- Keeps an encoder's body from turning with the motor's shaft, yet lets it follow the shaft's small movements.
- Datum: shaft axis, y up; the two fixed seats and the encoder's two face each other, with the piece's thickness between their planes.
- Fixed side: two M3 screws in 6.5 mm bosses at (±26.5, -12).
- Encoder side: two M3 screws at (12, ±26.5).
- A bearing flange, 23 across, passes through the middle.
- Movement: about 0.02 mm sideways and 0.2 mm along the axis, for 3.6 billion turns (20,000 h at 3000 rpm). Any rotation shows directly as a position error.
- Room: a round cover, 68 inside.
- Up to about 90 °C, dry; 12,000 a year.

The piece must be stiff in one direction and soft in the others. I use two pairs of slim links at right angles, joined by a ring. One pair ends on the fixed bosses and the other on the encoder. Rotation pulls and pushes the links along their length, where they are stiff. Sideways movement bends one pair or the other, and axial movement bends both.

Each link is 1.2 wide, 0.4 thick and about 19 long between eye and bar. Along the axis one gives 12 x 190,000 x 0.0064 / 19^3 = 2.1 N/mm. Two side by side and two pairs in series come to the same figure, so 0.2 mm costs 0.4 N. The bending stress is about 60 MPa, far below what hard 301 strip bears for long life.

The ring's 28 bore clears the bearing flange. One stroke of a compound die cuts the whole outline, which keeps the strip flat.

The model, in CadQuery:

```python
"""Encoder spring. Two pairs of links at right angles: one pair ends on the bracket, the other on the carrier."""

import cadquery as cq

M3_HOLE = 3.4
SPRING_T, SPRING_RING, SPRING_BAR_AT, SPRING_BAR_W, SPRING_LINK_W, SPRING_EYE_D = 0.4, (28, 38), 13, 5, 1.2, 7
LINK_SIDE, LINK_END = 26.5, 12
ANCHORS, CARRIER_LUGS = [(side * LINK_SIDE, -LINK_END) for side in (-1, 1)], [(LINK_END, side * LINK_SIDE) for side in (-1, 1)]

bar_length = 2 * LINK_SIDE + SPRING_LINK_W
link_length = LINK_END + SPRING_BAR_AT
link_mid = (SPRING_BAR_AT - LINK_END) / 2

plan = (
    cq.Sketch()
    .circle(SPRING_RING[1] / 2)
    .push([(0, SPRING_BAR_AT)])
    .rect(bar_length, SPRING_BAR_W)
    .push([(-SPRING_BAR_AT, 0)])
    .rect(SPRING_BAR_W, bar_length)
    .push([(side * LINK_SIDE, link_mid) for side in (-1, 1)])
    .rect(SPRING_LINK_W, link_length)
    .push([(-link_mid, side * LINK_SIDE) for side in (-1, 1)])
    .rect(link_length, SPRING_LINK_W)
    .push(ANCHORS + CARRIER_LUGS)
    .circle(SPRING_EYE_D / 2)
    .reset()
    .clean()
    .vertices()
    .fillet(1)
    .reset()
)

spring = (
    cq.Workplane("XY")
    .placeSketch(plan)
    .extrude(SPRING_T)
    .faces(">Z")
    .workplane(origin=(0, 0, 0))
    .hole(SPRING_RING[0])
    .pushPoints(ANCHORS + CARRIER_LUGS)
    .hole(M3_HOLE)
)

result = spring
```
